- Holds an outdoor cabinet door at 130 degrees and brakes its swing in wind.
- Datum: the pivot on the door. The fixed post on the cabinet is 34.4 mm away with the door shut and 428 mm away with it fully open.
- Both pivots are brass bushes, 7.9 in diameter. Each leaves 3.64 mm between its faces, of which a wave washer needs 0.6 when pressed.
- A gust on the open door pulls along the stay with up to 400 N.
- It passes a notch 90 wide and 12 high in the cabinet's frame.
- Rain, and rubbing at every opening, so a coating would wear off.
- Yearly need: 600.

A single flat link does both jobs: the post slides in a slot with a catch at its open end. I cut it by laser from 304 stainless, since rubbing would soon take a coating off. It is 4.76 mm plate, so I ask the designer of the bushes for 5.36 mm between their faces instead of 3.64. That leaves exactly the washer's 0.6 mm at each bush, and the pressed washers supply the friction.

The door end has an 8.2 mm hole. The slot is as wide, and its centres run from 32.5 to 427.9 mm from that hole. Shut, the post has about 2 mm to spare, so the stay never holds the door off its seal. Open, the slot's end stops the door at 130 degrees. With a plain slot, only friction would keep the door from blowing shut on someone at work: the washer at the post presses with roughly 100 N, which at a friction of 0.2 on two faces holds 40 N, where a gust can push with 400 N. So the slot's open end has a pocket 8.2 mm wide, square to the slot and toward -Y, that takes the post 8 mm off the centre line; the link is 8 mm wider on that side there, to keep its 5.9 mm wall.

The pocket doesn't catch by itself. Whoever opens the door pushes the link over by hand, away from the hinge, until the post is at the bottom of the pocket; until then only the 40 N hold the door. Once it is in, a gust of 400 N tries to turn the link off the post with only 400 x 8 / 428 = 7.5 N, which the washer's friction withstands.

The link is 20 mm wide, and 28 mm at the pocket. Beside the slot, two strips of 5.9 x 4.76 mm share the 400 N, which is 7 MPa. That is for a pull. Once the pocket catches the post, a gust the other way pushes on the link, and as a strut 428 mm long, taken as free to tilt at both ends, two strips of 3.04 mm sheet would buckle at about 300 N. Hence the 4.76 mm plate, which buckles at about 1100 N.

The link's upper face lies 9.65 mm above the cabinet's lower edge, and the screw heads under the bushes mustn't stand out below that edge. So I also ask for bushes with rims 0.9 mm thick instead of 2.5: link, washer, rim and head then take 4.76 + 0.6 + 0.9 + 3.3 = 9.56 mm. The 12 mm screws can stay, with 5.7 mm in their threads.

The model, in CadQuery:

```python
"""Door stay. Its slot ends the door's swing, and a pocket there holds the door open; a wave washer at each end brakes it against the wind."""

import math
import cadquery as cq


def polar(radius, angle):
    return cq.Vector(radius * math.cos(math.radians(angle)), radius * math.sin(math.radians(angle)))


GAUGE_12 = 2.66
PLATE_5 = 4.76  # thinner sheet would buckle when a gust pushes on the caught door
CAB_D = 450
HATCH = cq.Vector(7, 234)
DOOR_W = 558
DOOR_D = 14
DOOR_GAP = 1
DOOR_SWING = 130
HINGE_D = 12.7
STAY_ARM = 220
STAY_X = -40
STAY_W = 20
STAY_PIN = 8
STAY_CATCH = 8  # the pocket takes the post so far off the centre line
STAY_BOSS_D = 38.1
BEAM_D = 260
FRONT = -BEAM_D / 2
CAB_REAR = FRONT + CAB_D
DOOR_Y = CAB_REAR + DOOR_GAP + DOOR_D
HINGE = cq.Vector(HATCH.x - (DOOR_W + HINGE_D) / 2, CAB_REAR + HINGE_D / 2)
STAY_EYE = cq.Vector(HINGE.x + STAY_ARM, DOOR_Y - DOOR_D + HINGE_D / 2)
STAY_POST = cq.Vector(STAY_X, CAB_REAR - GAUGE_12 - STAY_BOSS_D / 2)


def stay_reach(turn):
    """Distance from the post to the eye with the door turned on its hinge."""
    lever = STAY_EYE - HINGE
    angle = math.degrees(math.atan2(lever.y, lever.x))
    return (HINGE + polar(lever.Length, angle + turn) - STAY_POST).Length


STAY_SHUT, STAY_OPEN = stay_reach(0), stay_reach(DOOR_SWING)

slot_shut, slot_open = STAY_SHUT - 1.9, STAY_OPEN - 0.1  # ends of the slot's centre line
slot_r, link_r = STAY_PIN / 2 + 0.1, STAY_W / 2

stay = (
    cq.Workplane("XY")
    # outline, wider beside the pocket
    .moveTo(0, -link_r)
    .threePointArc((-link_r, 0), (0, link_r))
    .lineTo(STAY_OPEN, link_r)
    .threePointArc(cq.Vector(STAY_OPEN, 0) + polar(link_r, 45), (STAY_OPEN + link_r, 0))
    .lineTo(STAY_OPEN + link_r, -STAY_CATCH)
    .threePointArc(cq.Vector(STAY_OPEN, -STAY_CATCH) + polar(link_r, -45), (STAY_OPEN, -STAY_CATCH - link_r))
    .lineTo(STAY_OPEN - link_r, -STAY_CATCH - link_r)
    .lineTo(STAY_OPEN - STAY_W, -link_r)
    .close()
    # pivot on the door
    .moveTo(0, 0)
    .circle(slot_r)
    # slot, with the pocket at its open end
    .moveTo(slot_shut, -slot_r)
    .threePointArc((slot_shut - slot_r, 0), (slot_shut, slot_r))
    .lineTo(slot_open, slot_r)
    .threePointArc(cq.Vector(slot_open, 0) + polar(slot_r, 45), (slot_open + slot_r, 0))
    .lineTo(slot_open + slot_r, -STAY_CATCH)
    .threePointArc((slot_open, -STAY_CATCH - slot_r), (slot_open - slot_r, -STAY_CATCH))
    .lineTo(slot_open - slot_r, -slot_r)
    .close()
    .extrude(PLATE_5)
)

result = stay
```
